The load-bearing core of a robot's left upper arm, which also serves as a foreleg. Datum: the shoulder axis, with x outward from the robot's middle, y rearward, z up.
- Shoulder bracket: lies flat against the spar's rear at y = 20, with M4 screws at x = 166, z = -45, -56, -67.
- Elbow drive, axis at z = -210: 46 mm nose pointing outward from its shoulder at x = 170.5; six M2.5 threads on 51 mm. The 16 mm screws come from outside.
- Covers: M3 screws from the rear at x = 168, y = 15, z = -92 and -160.
- Room inside the covers: x = 158 to 175 at the top and to 179 at the elbow, y = -28 to 27, wider at the elbow. A flat cable runs just inboard of it.
- Peak moments: 20 N m sideways, 25 N m fore and aft.
- As light as is sensible; 1,500 a year.

Depth is scarce sideways, so that moment sets the section. I mill a channel, 13 mm deep in x and 30 mm wide, with a 2.5 mm web on its outer side. Its section modulus is about 430 mm³, so 20 N m gives 47 MPa; fore and aft, 25 N m gives about 20. In 7075 that leaves a reserve for twisting, which an open channel resists poorly.

The two flanges differ on purpose. The front one is 3.5 mm thick. The rear one is 9 mm, because the cover screws need 7 mm of thread in its edge. At the top it grows to 14 mm for the bracket's M4 threads, 10 mm deep.

At the elbow the channel widens into a ring 8 mm thick, bored 46 mm for the drive's nose. The channel's full depth runs on to the ring's edge, so the step between them is solid. The ring itself is weaker than the channel: level with its two upper screws about 24 mm of width is left, 8 mm deep, which makes some 250 mm³. Even the full 20 N m gives only 80 MPa there, and 7075 bears that easily.

The part is stepped from both sides on the mill, and the edge threads follow in a jig.

CAD program (CadQuery, mm):

```python
"""Left arm spar. It lies flat: X runs to the rear, Y up and Z outward, from the shoulder axis at the robot's middle."""

import cadquery as cq

ARM_L = 210
PITCH = {3: 0.5, 4: 0.7}
CLEAR = {2.5: 2.9}
LEAD_IN = 0.4
SMALL_OD = 56
SMALL_NOSE, SMALL_NOSE_L = 46, 14.5
SMALL_SCREW, SMALL_MOUNT_PCD = 2.5, 51
ROLL_Y = 20
BRACKET_SCREWS, ARM_FIXINGS = ((166, -45), (166, -56), (166, -67)), ((168, 15, -92), (168, 15, -160))
ELBOW_X = 185
ELBOW_RING_T = 8
ELBOW = (0, -ARM_L)


def patch(x0, x1, y0, y1, z0, z1):
    return cq.Workplane("XY").box(x1 - x0, y1 - y0, z1 - z0, centered=False).translate((x0, y0, z0))


def tapped(d, depth, x, spots):
    """Blind threads running forward from x, at spots (y, z), with their tap drill holes."""
    mouths = cq.Workplane("YZ", origin=(x, 0, 0)).pushPoints(spots)
    thread = mouths.circle(d / 2).extrude(-depth)
    core = mouths.circle((d - PITCH[d]) / 2).extrude(-(depth + 2 * PITCH[d]))
    return thread.union(core)


def make_arm_spar():
    """A channel, whose full depth runs into the elbow's ring."""
    ring, r, half, inner, outer = ELBOW_X - SMALL_NOSE_L, SMALL_OD / 2, ARM_FIXINGS[0][1], 161, 174
    top = ring + ELBOW_RING_T

    # The flanks leave the ring square to this direction, and blend into the channel with a radius of 16
    nx, ny = 12 / 13, 5 / 13
    ring_x, ring_y = r * nx, r * ny - ARM_L
    blend_x, blend_y = half + 16 - 16 * nx, -170 - 16 * ny

    spar = (
        cq.Workplane("XY", origin=(0, 0, inner))
        .moveTo(half, -84)
        .lineTo(ROLL_Y, -74)
        .lineTo(ROLL_Y, -35)
        .tangentArcPoint((ROLL_Y - 3, -32), relative=False)
        .lineTo(3 - half, -32)
        .tangentArcPoint((-half, -35), relative=False)
        .lineTo(-half, -170)
        .tangentArcPoint((-blend_x, blend_y), relative=False)
        .lineTo(-ring_x, ring_y)
        .threePointArc((0, -ARM_L - r), (ring_x, ring_y))
        .lineTo(blend_x, blend_y)
        .tangentArcPoint((half, -170), relative=False)
        .close()
        .extrude(top - inner)
    )
    spar = (
        spar.cut(patch(-40, 40, -166, 0, outer, 180))
        .cut(patch(-40, 40, -250, r - ARM_L + 1, inner, ring))
        .cut(patch(-11.5, 6, -168, -42, inner, outer - 2.5).edges("|Z").fillet(6))
    )

    # The module's nose and its mounting screws
    spar = (
        spar.faces(">Z")
        .workplane(origin=(*ELBOW, top))
        .hole(SMALL_NOSE)
        .polarArray(SMALL_MOUNT_PCD / 2, 0, 360, 6)
        .hole(CLEAR[SMALL_SCREW])
    )
    spar = spar.edges(cq.selectors.NearestToPointSelector((*ELBOW, ring))).chamfer(LEAD_IN)

    # Threads in the rear edge for the bracket and the covers
    return (
        spar.cut(tapped(4, 10, ROLL_Y, [(y, z) for z, y in BRACKET_SCREWS]))
        .cut(tapped(3, 7, half, [(y, z) for z, _, y in ARM_FIXINGS]))
    )


result = make_arm_spar()
```
